The last gear in the pad drive of a window cleaning robot passes 1.0 N m to the output shaft, and 2.5 N m when a pad jams against a frame. It meshes with a hardened pinion of 18 teeth, module 0.6 and 20 degrees, at a centre distance of 24.1 mm that includes 0.1 mm of play, for a reduction of about 3.4. The shaft's seat is 8 mm across with two flats 6.4 mm apart and 4.8 mm long, between a shoulder below and a bearing above; the gear turns at up to 70 rpm in grease, slides on by hand, and is needed 60,000 times a year.

With 18 teeth on the pinion, 62 here give a ratio of 3.44 and fill the centre distance: 0.6 x 80 / 2 = 24.0 mm, plus the play.

The bore decides the material. The flats are 4.8 mm wide across the shaft, so 2.5 N m bears on their corners with 2.5 / 0.0048 = 520 N on each side, which would crush a plastic bore. Each tooth also takes 2.5 N m / 18.6 mm = 134 N. Sintered steel, hardened, stands both.

- The gear is a plain disc 4.5 mm thick without hub or web. One pressing at a single level makes it, teeth and bore together.
- That thickness leaves 0.3 mm of play between the shoulder and the bearing.
- The bore is 8.05 mm with flats 6.5 mm apart, which lets the gear drop on by hand.
- The teeth are thinned for 0.04 mm of backlash.

The part in build123d (millimetres):

```python
"""Output gear."""

import math
from build123d import *

SPUR_M = 0.6
GEAR_TEETH = 62
BACKLASH = 0.04
GEAR_Z = (41.2, 45.7)
SEAT_D = 8
SEAT_FLAT = 3.2


def two_flats(d, flat):
    with BuildSketch() as plan:
        Circle(d / 2)
        Rectangle(2 * flat, 2 * d, mode=Mode.INTERSECT)
    return plan.sketch


def teeth(module, count, backlash):
    """An involute gear of 20 degrees with a tooth on +x."""
    pitch, angle = module * count / 2, math.radians(20)
    base, root, tip = pitch * math.cos(angle), pitch - 1.25 * module, pitch + module
    involute = lambda r: math.tan(a := math.acos(min(base / r, 1))) - a
    half = lambda r: (math.pi * module / 2 - backlash) / (2 * pitch) + involute(pitch) - involute(r)
    spot = lambda r, a: (r * math.cos(a), r * math.sin(a))
    low, step, edges = max(base, root), 2 * math.pi / count, []
    for a in (k * step for k in range(count)):
        for side in (-1, 1):
            edges.append(Edge.make_three_point_arc(*(spot(r, a + side * half(r)) for r in (low, (low + tip) / 2, tip))))
            if low > root:
                edges.append(Edge.make_line(spot(root, a + side * half(low)), spot(low, a + side * half(low))))
        edges.append(Edge.make_three_point_arc(*(spot(tip, a + k * half(tip)) for k in (-1, 0, 1))))
        edges.append(Edge.make_three_point_arc(*(spot(root, a + b) for b in (half(low), step / 2, step - half(low)))))
    face = Face(Wire(edges))
    return face if face.normal_at().Z > 0 else -face


def gear_bore():
    return two_flats(SEAT_D + 0.05, SEAT_FLAT + 0.05)


with BuildPart() as gear:
    with BuildSketch(Plane.XY.offset(GEAR_Z[0])):
        add(teeth(SPUR_M, GEAR_TEETH, BACKLASH))
        add(gear_bore(), mode=Mode.SUBTRACT)
    extrude(amount=GEAR_Z[1] - GEAR_Z[0])

result = gear.part
```
